Seal a small moulded cable cover to a motor housing, against water jets and oil at 90 C. Datum is the middle of the cover's front edge, with Y to the rear.

The cover's foot is 20 x 20.5 mm; its last 0.8 mm is a hard heel on the housing. Two toes, about 1.5 mm square, also stand on it at X ±7.8, Y 4.3. These hold a 0.65 mm gap. A rubber grommet 9.2 mm wide stands in the front edge, 2.9 mm deep. The cover is hollow from Y 1.5 to 13.8. In there a board tab rises at X -2 to 6.6, Y 11.2 to 12.2, out of an opening in the housing at X -2.7 to 7.3, Y 8.5 to 15.5. A 5.5 mm round earth tag, 0.3 mm thick, lies at X -5.1, Y 8.2, its tail reaching Y 13, with a 6.2 mm lock washer on it. M2.5 screws pass at X ±7.2, Y 18. The housing joint is at Y 15.5. 60,000 a year.

Two small screws cannot squeeze solid rubber evenly over this area, and the housing joint runs right across it. Closed-cell nitrile foam is soft enough to follow the joint, keeps water out of its cells and stands oil. At 1 mm thick it is squeezed by 35 % in the 0.65 mm gap. It is cut flat on a steel-rule die.

The sheet is 20 x 19.7 mm and stops at the heel. The front notch is 8.8 mm wide, 0.4 less than the grommet, so the foam presses on its foot. One window, 14.6 x 7 mm, serves tab and tag, with a 6.4 mm round bite so that the tag lies on bare metal. A 5.7 mm bite would clear the tag but not its lock washer, whose rim would pinch 0.25 mm of foam into the 0.3 mm under it. Strips 2.7 mm wide remain beside the window, 1.7 mm at the bite, still wider than the cover's 1.5 mm wall. Only 0.8 mm would be left between the bite and the hole of the toe at X -7.8, too thin for the die to cut cleanly, so that hole opens into the bite at its full width; 1.45 mm of foam still runs past it on the outside. The toes pass through 1.5 mm holes that fit closely. The screw slots are open to the rear, because a closed hole there would leave only a thread of foam next to the heel. Behind the window the foam spans the last 1.7 mm of the housing's opening and seals only beyond the joint. Between the opening and the slot at X 7.2 just 1.2 mm of foam remains, the weakest place of the seal.

The part in FreeCAD (millimetres):

```python
"""Outlet gasket."""

import FreeCAD as App
import Part
from FreeCAD import Vector

FLANGE_L = 12
FRAME_Z = -FLANGE_L
FRAME_L = 47
NOTCH_W = 10
NOTCH_L = 7
EARTH_X = -5.1
EARTH_Z = -51.7
WASHER_D = 6.2  # lock washer on the earth tag
BRACKET_Z = FRAME_Z - FRAME_L
BRACKET_T = 5
OUTLET_Z, OUTLET_L, OUTLET_W = -43.5, 20.5, 20
OUTLET_SLOPE_L = 5.5
OUTLET_WALL = 1.5
FOAM_T = 1
HEEL_L = 0.8
TOE_AT = (7.8, 4.3)
OUTLET_SCREW_X = 7.2
OUTLET_SCREW_Z = BRACKET_Z - BRACKET_T / 2
GROMMET_D = 9.2
GROMMET_LIP = 1.2
SQUEEZE = 0.2
TAB_X = 2.3
OUTLET_SCREW_Y = OUTLET_Z - OUTLET_SCREW_Z
OUTLET_ROOM_END = OUTLET_L - OUTLET_SLOPE_L - 1.2
TOES = [(s * TOE_AT[0], TOE_AT[1]) for s in (-1, 1)]


def rounded_plate(width, length, radius, y):
    """Plate of the foam's thickness, centred on x = 0, from y upwards, with round corners."""
    plate = Part.makeBox(width, length, FOAM_T, Vector(-width / 2, y, 0))
    corners = [e for e in plate.Edges if e.BoundBox.ZLength > FOAM_T / 2]
    return plate.makeFillet(radius, corners)


gasket = rounded_plate(OUTLET_W, OUTLET_L - HEEL_L, 0.8, 0)

foot_l = OUTLET_WALL + GROMMET_LIP
gasket = gasket.cut(rounded_plate(GROMMET_D - 2 * SQUEEZE, 2 * foot_l, 0.5, -foot_l))  # tight round the grommet's foot

# window for the board's tab and the earth tag
gasket = gasket.cut(rounded_plate(NOTCH_W + 2 * TAB_X, NOTCH_L, 0.8, OUTLET_ROOM_END - NOTCH_L))
gasket = gasket.cut(Part.makeCylinder(WASHER_D / 2 + 0.1, FOAM_T, Vector(EARTH_X, OUTLET_Z - EARTH_Z, 0)))

# screw slots, open at the heel
for s in (-1, 1):
    x = s * OUTLET_SCREW_X
    gasket = gasket.cut(Part.makeCylinder(2.6 / 2, FOAM_T, Vector(x, OUTLET_SCREW_Y, 0)))
    gasket = gasket.cut(Part.makeBox(2.6, 2, FOAM_T, Vector(x - 2.6 / 2, OUTLET_SCREW_Y, 0)))

for x, y in TOES:
    gasket = gasket.cut(Part.makeCylinder(0.75, FOAM_T, Vector(x, y, 0)))

# this toe's hole opens into the washer's bite
bite = Part.makeBox(3, 1.5, FOAM_T, Vector(0, -0.75, 0))
bite.Placement = App.Placement(Vector(*TOES[0], 0), App.Rotation(Vector(0, 0, 1), 55)) * bite.Placement
gasket = gasket.cut(bite)

result = gasket.removeSplitter()
Part.show(result)
```
